- Carries light from two lamps on a circuit board to 16 slits along the shoulders of a toy aircraft's back.
- Datum: x left, y aft, z up from the floor.
- Slits: eight a side, for bars of 1 × 3.4 with 0.1 of play all round. The first is at (±18.2, −13.6); each next lies 4.1 aft and 0.13 inward.
- Skin: 0.8 thick. Its centre line falls from z 56.7 at y −18 to 49.8 at y 22. The slits lie on the slope from the shoulder (x 16, z 52) to the waist (x 21, z 46), as measured at y 0.
- Board: top face at z 42.6, screwed up from below after the lens is in. It is free for support at (±8, −16.7) and (±8, 15.4).
- Keep open for a push button: x within ±6, y −13.7 to 1.5.
- Screw bosses about 3 across at (±6, −20.6) and (±6, 19.6).
- No load but its own weight in a crash. 100,000 a year.

Two lamps below must light sixteen slits, so the material should scatter light rather than guide it. Natural PP is translucent and cheap to mould.

The shape is an open frame. Two side strips carry the bars that fill the slits, and a cross bar at each end ties them together. The middle stays empty for the button and its switch. The cross bars are 0.8 mm thick and pass between the button and the screw bosses.

The board closes the space below anyway, so I let it hold the lens. Four legs, 1.6 mm across at the foot, stand on its top face. The front pair is about 12 mm long and the rear pair about 6.5 mm, because the back slopes down. The frame then lies 0.05 mm under the skin and needs no peg, glue or screw of its own.

The model, in build123d:

```python
"""Spine lens."""

import math
from copy import deepcopy
from functools import cache
from build123d import *
from build123d.topology.shape_core import SkipClean

WALL = 0.7
SKIN, WING_SKIN = 0.8, 0.7  # top of the fuselage and of the wings, measured upright
DRAFT = 1
SLIP = 0.1  # clearance a side between mouldings
LOW, HIGH = 20, 66  # the skin lies between these levels
HEM_Z = 30.3  # at the bridges
HEM = [(-150, 33), (-135, 34.4), (-100, 35.2), (-72, 34.2), (-50, 32.3), (-20, 30.7), (5, HEM_Z), (43, 31), (72, 30.2),
       (90, 33), (106, 34), (120, 33.6)]  # lower edge of the body: y, z
FORE_WING = ((10, 28, 46, 64, 82, 100), {
    -150: (37.2, 36.7, 36.1, 34.8, 33.1, 30.9), -120: (40, 39.7, 39.1, 37.7, 35.6, 33), -90: (42.3, 42, 41.3, 39.9, 37.6, 34.3),
    -60: (43.4, 43, 42.6, 41.2, 38.3, 34.4), -30: (44, 43.6, 43, 41.6, 38.4, 33.2), 0: (44, 43.6, 43, 41.4, 38.2, 31.8)})
AFT_WING = ((25, 40, 55, 70, 80, 90, 100), {
    -28: (48, 47.6, 46.6, 44, 41.6, 38.2, 32.4), 0: (47.5, 47.2, 46.2, 43.9, 41.3, 37.7, 31.8), 25: (44.6, 44.2, 43.8, 42, 39.8, 36.6, 31.6),
    50: (41.4, 40.9, 40, 38.2, 36.3, 34.2, 31.6), 75: (40, 39.3, 36.8, 34.6, 33.6, 32.6, 31.4),
    98: (40.3, 39.2, 36.7, 34.5, 33.4, 32.4, 31.4), 120: (40.3, 39, 36.4, 34.4, 33.4, 32.4, 31.4)})
NOSE_PANEL = ((15, 37, 59), {-137: (39.6, 39, 37.8), -103: (43.9, 43.2, 42.1), -69: (46.4, 45.7, 44.5)})
FUSELAGE = [(-149, 35.3, 16.3, 34.9, 16.8, 33), (-141, 39.6, 16, 38.9, 16.9, 36.2), (-132, 44.4, 15.5, 42.4, 17.3, 38.6),
            (-123, 48.6, 15, 46.2, 17.5, 40.6), (-113, 52.4, 14.8, 49.8, 17.6, 42.6), (-103, 55.3, 15.3, 52.2, 17.9, 44.2),
            (-90, 58.1, 16.8, 53.6, 19, 46), (-76, 60, 18.2, 54.5, 20.5, 47.4), (-60, 60.8, 18.3, 56, 21, 48),
            (-40, 60.2, 17.3, 56.9, 21, 48), (-18, 56.7, 16.3, 54.2, 21, 47.3), (0, 53.8, 15.7, 51.9, 21, 46.1),
            (22, 49.8, 15.1, 48.4, 21, 44.4), (42, 44.8, 14.6, 43.7, 20.6, 39.6), (60, 40.9, 14.4, 40, 20, 35.2),
            (78, 37.8, 14.4, 37.2, 20, 32)]
CROWN_POWER, CROWN_HALF, STATIONS = 2.5, 23, 16
LEDGE_LINE = [(-150, 36.4), (-141, 38.3), (-132, 40.1), (-117, 43), (-105, 45.1), (-90, 47.2), (-74, 48.6), (-55, 49.2)]
DECK_LINE = [(60, 42.6), (72, 41.8), (85, 40.3), (93, 39.1), (105, 37.1), (118, 34.8)]
SPINE_DASHES, SPINE_DASH, SPINE_DASH_FIRST, SPINE_DASH_STEP = 8, (1, 3.4), (18.2, -13.6), (-0.13, 4.1)
SPINE_LENS_BACK = [(0, -18.6), (15.5, -18.6), (19.3, -15), (19.3, 14), (17.2, 17.4), (0, 17.4)]
SPINE_LENS_GAP = [(0, -14.8), (15.6, -14.8), (14.8, 13.4), (0, 13.4)]
SPINE_LEGS, LEG_D = [(8, -16.7), (8, 15.4)], 1.6  # the spine's lens stands on the board, whose screws hold it against the skin
PEG_L = 3.7
PEG_HOLE = 1.75
COLLAR_D = 3.7
LAMP_D = 3
LAMP_H = 4.2
LAMP_DROP = 7.4
GUIDE_T, MIRROR_R = 1.1, 1.1  # light guides, and the 90 degree cone that turns the lamp's light into them
BOARD_Z = 41.8
BOARD_T = 0.8
BOARD_TOP = BOARD_Z + BOARD_T


def lean(height, angle=DRAFT):
    return height * math.tan(math.radians(angle))


def inset(points, by):
    """The polygon moved inward by one distance, or by one for each edge."""
    ring = [Vector(p) for p in points]
    edges = list(zip(ring, ring[1:] + ring[:1]))
    hand = math.copysign(1, sum(a.cross(b).Z for a, b in edges))
    normals = [Vector(a.Y - b.Y, b.X - a.X).normalized() * hand for a, b in edges]
    by = by if isinstance(by, list) else [by] * len(ring)
    moved = []
    for k, p in enumerate(ring):
        m, n = normals[k - 1], normals[k]
        det = m.cross(n).Z
        shift = n * by[k] if abs(det) < 1e-6 else Vector(by[k - 1] * n.Y - by[k] * m.Y, by[k] * m.X - by[k - 1] * n.X) / det
        moved.append((p.X + shift.X, p.Y + shift.Y))
    return moved


def prism(points, z0=LOW, z1=HIGH, draft=0, level=38):
    """An upright prism that has the given outline at level, and narrows upward by the draft (one, or one for each edge)."""
    drafts = draft if isinstance(draft, list) else [draft] * len(points)
    wires = [Wire.make_polygon([(*p, z) for p in inset(points, [lean(z - level, a) for a in drafts])]) for z in (z0, z1)]
    return Solid.make_loft(wires, ruled=True) if any(drafts) else Solid.extrude(Face(wires[0]), (0, 0, z1 - z0))


def turned(profile, x=0, y=0):
    """A polygon in r and z, revolved about the upright through x, y."""
    return Pos(x, y) * Solid.revolve(Face(Wire.make_polygon([(r, 0, z) for r, z in profile])), 360, Axis.Z)


def cone(x, y, d0, z0, d1, z1):
    return turned([(0, z0), (d0 / 2, z0), (d1 / 2, z1), (0, z1)], x, y)


def under_grid(grid, depth=50):
    """All that lies under a smooth surface through rows of points."""
    return Solid.extrude(Face.make_surface_from_array_of_points(grid, tol=0.05, min_deg=3, max_deg=3), (0, 0, -depth))


def under_table(table):
    columns, rows = table
    return under_grid([[Vector(x, y, z) for x, z in zip(columns, heights)] for y, heights in rows.items()])


def under_line(line, half=110):
    """All that lies under a curve in y and z, across the whole span."""
    top = [Vector(-half, y, z) for y, z in line]
    sides = Wire.make_polygon([top[-1], (-half, top[-1].Y, -20), (-half, top[0].Y, -20), top[0]], close=False)
    return Solid.extrude(Face(Wire([Edge.make_spline(top), *sides.edges()])), (2 * half, 0, 0))


def sunk(shape, depth):
    return Pos(0, 0, -depth) * deepcopy(shape)


def height(shape, x, y):
    """The level of a shape's top at x, y."""
    return max(point.Z for point, _ in shape.find_intersection_points(Axis((x, y, 0), (0, 0, 1))))


def united(shapes):
    return shapes[0].fuse(*shapes[1:]) if shapes[1:] else shapes[0]


def common(a, b):
    return Part(a.intersect(b).solids())


def with_mirror(half):
    """A left half that ends on the centre plane, joined to its mirror image."""
    with SkipClean():
        return half.fuse(half.mirror(Plane.YZ), glue=True)


def bars(*plans, z0=LOW):
    return Part(united([prism(plan, z0) for plan in plans]).solids())


def pilot_hole(x, y, z, depth, d):
    """A cored hole with a lead-in; it runs up from z, or down if depth is negative."""
    way = math.copysign(1, depth)
    return turned([(0, z - 0.2 * way), (d / 2 + 0.3, z - 0.2 * way), (d / 2, z + 0.3 * way), (d / 2, z + depth), (0, z + depth)], x, y)


@cache
def stations():
    """The fuselage's rows at even steps."""
    ys = [row[0] for row in FUSELAGE]
    curves = [Edge.make_spline([(row[0], row[k], row[k + 1]) for row in FUSELAGE], parameters=ys) for k in (1, 2, 4)]
    spots = [[curve.geom_adaptor().Value(ys[0] + (ys[-1] - ys[0]) * k / STATIONS).Coord() for curve in curves] for k in range(STATIONS + 1)]
    return [(crown[0], crown[1], *shoulder[1:], *waist[1:]) for crown, shoulder, waist in spots]


@cache
def surface(name):
    if name == "crown":
        across = [CROWN_HALF * k / 4 for k in range(-4, 5)]
        return under_grid([[Vector(x, y, top - (top - z) * (abs(x) / half) ** CROWN_POWER) for x in across] for y, top, half, z, _, _ in stations()])
    if name in ("ledge", "deck", "hem"):
        return under_line({"ledge": LEDGE_LINE, "deck": DECK_LINE, "hem": HEM}[name])
    return under_table({"fore": FORE_WING, "aft": AFT_WING, "panel": NOSE_PANEL}[name])


@cache
def flank(depth=0):
    """The left side of the fuselage: shoulder slope, and the wall under it."""
    sections = []
    for y, top, x0, z0, x1, z1 in stations():
        over = top + 2
        x = x0 - (x1 - x0) * (over - z0) / (z0 - z1)
        sections.append(Wire.make_polygon([(-3, y, LOW), (x1 + lean(z1 - LOW, 1.5), y, LOW), (x1, y, z1), (x, y, over), (-3, y, over)]))
    return Pos(-WALL * depth, 0, -WALL * depth / 2) * Solid.make_loft(sections)


@cache
def fuselage(depth):
    return common(sunk(surface("crown"), SKIN * depth), flank(depth))


def dashes(count, size, first, step, grow=0):
    """A row of round-ended windows, as upright bars."""
    with BuildPart() as row:
        with BuildSketch(Plane.XY.offset(LOW)):
            with Locations(*[(first[0] + k * step[0], first[1] + k * step[1]) for k in range(count)]):
                RectangleRounded(size[0] + 2 * grow, size[1] + 2 * grow, 0.4 * size[0] + grow)
        extrude(amount=HIGH - LOW)
    return row.part


def spine_dashes(grow=0):
    return dashes(SPINE_DASHES, SPINE_DASH, SPINE_DASH_FIRST, SPINE_DASH_STEP, grow)


BACK_TOP, BACK_MIDDLE, BACK_BOTTOM = 0.05, 0.45, 0.85  # under the skin


def below(name, gap=None):
    """All that lies this far under the named surface's skin, or with no gap given under its outside."""
    depth = 0 if gap is None else gap + (SKIN if name in ("crown", "fuselage") else WING_SKIN)
    return fuselage(depth / SKIN) if name == "fuselage" else sunk(surface(name), depth)


def lamp_level(name, lamp):
    return height(surface(name), *lamp) - LAMP_DROP


def mirror_level(name, lamp):
    return height(below(name, BACK_TOP), *lamp) - MIRROR_R


def inlay(name, back, blocks, pegs=(), lamp=None, legs=()):
    """A back plate that follows the named surface, with blocks that rise flush with it, and collars for its pegs or legs down to the board.
    With a lamp it is a light guide, and has a socket under a conical mirror."""
    levels = [(x, y, height(below(name), x, y) - PEG_L) for x, y in pegs]
    stubs = [cone(x, y, COLLAR_D, z, COLLAR_D + 0.2, z + 6) for x, y, z in levels]
    stubs += [cone(x, y, LEG_D, BOARD_TOP, LEG_D + 2 * lean(HIGH - BOARD_TOP, DRAFT / 2 + 0.1), HIGH) for x, y in legs]
    holes = [pilot_hole(x, y, z + 3.2, -5, PEG_HOLE) for x, y, z in levels]
    if lamp:
        z, socket = lamp_level(name, lamp), LAMP_D + SLIP + 2 * GUIDE_T
        apex = mirror_level(name, lamp)
        stubs.append(cone(*lamp, socket, z, socket + 2 * lean(8), z + 8))
        holes += [pilot_hole(*lamp, z, LAMP_H + 0.1, LAMP_D + SLIP), cone(*lamp, 0.2, apex, 0.2 + 4 * MIRROR_R, apex + 2 * MIRROR_R)]
    with BuildPart() as part:
        add([common(back, below(name, BACK_TOP)), common(blocks, below(name))])
        add(below(name, BACK_TOP + GUIDE_T if lamp else BACK_BOTTOM), mode=Mode.SUBTRACT)
        add([common(stub, below(name, BACK_MIDDLE)) for stub in stubs])
        if holes:
            add(holes, mode=Mode.SUBTRACT)
    return part.part


def spine_lens_half():
    return inlay("fuselage", bars(SPINE_LENS_BACK, z0=40) - bars(SPINE_LENS_GAP), spine_dashes(), legs=SPINE_LEGS)


with BuildPart() as lens:
    add(with_mirror(spine_lens_half()), clean=False)

result = lens.part
```
